Small job: a red ring that dresses the rear hub on each side of a toy car. I'd like one piece to serve left and right.

It sits on a flat, z = 0, in a round recess of 40.4 diameter. The recess's centre is 2.5 mm behind the hub's axis. Three holes, 2.6 across, go through the recess's 1.8 mm floor on a 16.2 mm radius about the hub's axis: above, behind and below it. A separate black cap, 25.6 across, goes into the ring on the hub's axis. The housing's face around the recess is up to 5.4 above the flat, and two low ridges farther forward rise to 6.2. Stay within 10 mm of the flat.

It's the widest point of the car, so it scrapes along walls. It also gets wet. Two a car, 200,000 a year.

Scraping would soon show through paint, so the ring is moulded in red ABS. It is a cone, 19.6 mm in radius at the seat and about 15 at the lip, 6.4 mm high. That puts the lip 1 mm beyond the face around it and 0.2 mm beyond the ridges, where it takes the rub first, and the slope lets a wall slide off. The 26 mm bore leaves the black cap about 0.2 mm of play a side.

The recess isn't centred on the hub. Ahead of the axis its edge is only 17.7 mm away, so I trim the ring to a 40.2 mm circle about the recess's own centre. It then drops in with 0.1 mm to spare in front.

Three pegs, 2.2 mm across and 1.8 long, set its angle while the cement dries. Pegs and outline are symmetrical about the fore-and-aft line, so the same ring fits both sides.

The ring is cored 3.2 mm deep from below against sink marks, all the way round but clear of the pegs. With only its rear half cored, the front would be about 4.6 mm thick and would sink. The core is 17.7 mm in outer radius at the seat and would break out in front, where the trimmed ring ends at 17.6. So I cut it back to a 36.6 mm circle about the recess's centre, which leaves 1.8 mm of wall in front. At the three pegs the ring stays solid, up to 4.4 mm thick, so a sink mark may still show there.

CAD program (CadQuery, mm):

```python
"""Hub ring."""

import math
import cadquery as cq

DRAFT = 0.7
HUB_FLAT_Z = 85.6
HUB_SEAT_X, HUB_SEAT_D = -2.5, 40.4  # the recess: its centre's x, forward from the hub's axis, and its diameter
RING_BASE_R, RING_LIP_R, RING_BORE_R, RING_TOP = 19.6, 14.9, 13, 92
RING_PEG_R = 16.2


def slope(degrees):
    return math.tan(math.radians(degrees))


def peg(x, y, d, z0, z1, draft=DRAFT):
    """A boss or core pin, d across at z0, that narrows toward z1."""
    h = abs(z1 - z0)
    cone = cq.Solid.makeCone(d / 2, d / 2 - h * slope(draft), h, cq.Vector(x, y, z0), cq.Vector(0, 0, z1 - z0))
    return cq.Workplane(obj=cone)


def turned(profile):
    """An (r, z) polygon revolved about z."""
    return cq.Workplane("XZ").polyline(profile).close().revolve(360, (0, 0, 0), (0, 1, 0))


def ring_pegs():
    return [(RING_PEG_R * math.cos(a), RING_PEG_R * math.sin(a)) for a in (math.radians(d) for d in (90, 180, 270))]


h = RING_TOP - HUB_FLAT_Z
ring = turned([(RING_BORE_R - 0.1, 0), (RING_BASE_R, 0), (RING_BASE_R - 0.1, 1.2), (RING_LIP_R + 0.3, h - 0.4), (RING_LIP_R - 0.3, h), (RING_BORE_R, h)])
ring = ring.intersect(peg(HUB_SEAT_X, 0, HUB_SEAT_D - 0.2, 0, h + 1))

hollow = turned([(RING_BORE_R + 1.5, 0), (RING_BASE_R - 1.9, 0), (RING_BORE_R + 2.8, 3.2), (RING_BORE_R + 1.6, 3.2)])
hollow = hollow.intersect(peg(HUB_SEAT_X, 0, HUB_SEAT_D - 3.8, 0, 4))  # cut back to leave 1.8 of wall in front
for x, y in ring_pegs():
    hollow = hollow.cut(peg(x, y, 4.4, 0, 4, -1))
ring = ring.cut(hollow)

for x, y in ring_pegs():
    ring = ring.union(peg(x, y, 2.2, 0, -1.8, 8))

result = ring
```
